A gearmotor lies on top of a robot's elbow and needs a cover against dust and hands. Positions are in mm from the elbow's axis: x to the rear, y to the far side, z up.
- The motor is 60 square, on an axis at z = 210, from x = −84 to 56. Its plugs reach y = 47.
- A housing wall stands behind the motor's seat, at x = 57. Its outline tapers from a radius of 90 about z = 120 to one of 46 about the motor's axis, and its edge is rounded by 9.
- Two ledges have M4 threads at x = −20: the near one at y = −60, z = 156, the far one at y = 60, z = 157.
- In front, a round barrel of radius 59 about z = 120 passes underneath.
- Cables come in from the far side near x = 11, up to z = 220, and stay in place when the cover is lifted off.
- 100 a year.

It lifts straight off, so it is open below and, under a rim, at the rear. The ledges close it below, but the housing wall is too narrow for its upper rear corners: without the rim, each would gape by up to 11. The rim is 2.5 thick and runs from z = 190 up, with a slot for the motor, 66 wide, open below and ending at z = 242; that leaves 2 to 3 round the motor. The slot's upper corners have a radius of 8, as square ones would leave 6 at the motor's rounded corners. A cable notch 24 wide runs up the far side to z = 226 and is open at the bottom, where it narrows to 18, so the cables can stay plugged in. Round them the bare notch would let in dust and fingers, so a flap of nitrile rubber is glued inside, 1 thick, 32 wide and 73 high, from the hood's lower edge to z = 230. It laps the wall by 4 beside and above the notch, and is slit from below at x = 11, up to z = 222. It is a separate piece, so the model leaves it out.

At 100 a year, a slotted rear rim, a side notch and outward lugs would make a mould elaborate. Sintered PA12 needs none.

The wall is 2.5. At 106 wide the hood clears the plugs by 3.5, or 2.5 at the flap, and its top at z = 248 clears the motor by 5.5. The outer edges have a radius of 22. The front wall is cut to radius 60 over the barrel. Two lugs, 4 thick, sit on the ledges at their own heights.

The model, in OpenSCAD:

```openscad
// Roll hood.

$fn = 96;
eps = 0.01;

FOREARM_RISE = 120;
FOREARM_AXIS = [0, FOREARM_RISE];  // y, z
LEDGE_Z = [142, 156];
LEDGE_FACE = 157;
CASE_FRONT = 56;
BARREL_R = 59;
// over the roll motor and its plugs
HOOD_X = [-102, CASE_FRONT];
HOOD_W = 106;
HOOD_TOP = 248;
HOOD_EDGE = 22;
HOOD_WALL = 2.5;
HOOD_LUG = 4;
HOOD_SCREWS = [[-20, -60], [-20, 60]];
HOOD_NOTCH = [11, 214, 12];  // notch for the harness: x, z, radius; a slit rubber flap is glued inside it
HOOD_RIM_Z = 190;  // the rear rim's lower end
HOOD_SLOT = [66, 242, 8];  // its slot for the motor: width, top, corner

// An upright post with a domed top.
module post(r, h) {
    rotate_extrude()
        polygon(concat([[0, 0], [r, 0]],
                       [for (i = [0 : 24]) [r * cos(i * 90 / 24), h - r + r * sin(i * 90 / 24)]]));
}

// The rear rim, which closes the corners beside the housing's wall.
module rim(wall) {
    translate([HOOD_X[1] - wall, 0, 0])
        rotate([90, 0, 90])
            linear_extrude(wall + 2 * eps)
                difference() {
                    translate([-HOOD_W / 2, HOOD_RIM_Z])
                        square([HOOD_W, HOOD_TOP - HOOD_RIM_Z]);
                    translate([0, HOOD_SLOT[1] - HOOD_SLOT[0] / 2])
                        offset(r = HOOD_SLOT[2])
                            square(HOOD_SLOT[0] - 2 * HOOD_SLOT[2], center = true);
                }
}

// The roll motor's hood, or with its wall the room within; it is open below, and behind but for a rim.
module hood_form(wall = 0) {
    over = wall > 0 ? eps : 0;
    r = HOOD_EDGE - wall;
    w = HOOD_W - 2 * wall;
    top = HOOD_TOP - wall;
    bottom = LEDGE_FACE - over;
    difference() {
        hull() {
            for (side = [-1, 1])
                translate([HOOD_X[0] + HOOD_EDGE, side * (w / 2 - r), bottom])
                    post(r, top - bottom);
            translate([HOOD_X[1] + over - eps, 0, 0])
                rotate([90, 0, 90])
                    linear_extrude(eps)
                        hull() {
                            for (side = [-1, 1])
                                translate([side * (w / 2 - r), top - r])
                                    circle(r);
                            translate([-w / 2, bottom])
                                square([w, 1]);
                        }
        }
        if (wall > 0)  // the room leaves out the rear rim
            rim(wall);
    }
}

module lug(screw, level) {
    translate([screw[0], 0, level])
        linear_extrude(HOOD_LUG)
            difference() {
                hull() {
                    translate([0, screw[1]]) circle(6);
                    translate([0, 0.8 * screw[1]]) circle(9);
                }
                translate([0, screw[1]]) circle(d = 4.5);
            }
}

// The harness's notch, widened to one side and open below.
module notch() {
    x = HOOD_NOTCH[0];
    z = HOOD_NOTCH[1];
    r = HOOD_NOTCH[2];
    low = LEDGE_FACE + HOOD_LUG + r + 1;
    translate([0, HOOD_W, 0])
        rotate([90, 0, 0])
            linear_extrude(HOOD_W) {
                hull() {
                    translate([x, z]) circle(r);
                    translate([x, low]) circle(r);
                }
                translate([x - r / 2, LEDGE_FACE - eps])
                    square([1.5 * r, low - LEDGE_FACE + eps]);
            }
}

difference() {
    union() {
        hood_form();
        lug(HOOD_SCREWS[0], LEDGE_Z[1]);
        lug(HOOD_SCREWS[1], LEDGE_FACE);
    }
    hood_form(HOOD_WALL);
    translate([HOOD_X[0] - eps, FOREARM_AXIS[0], FOREARM_AXIS[1]])
        rotate([90, 0, 90])
            cylinder(r = BARREL_R + 1, h = HOOD_EDGE + eps, $fn = 240);
    notch();
}
```
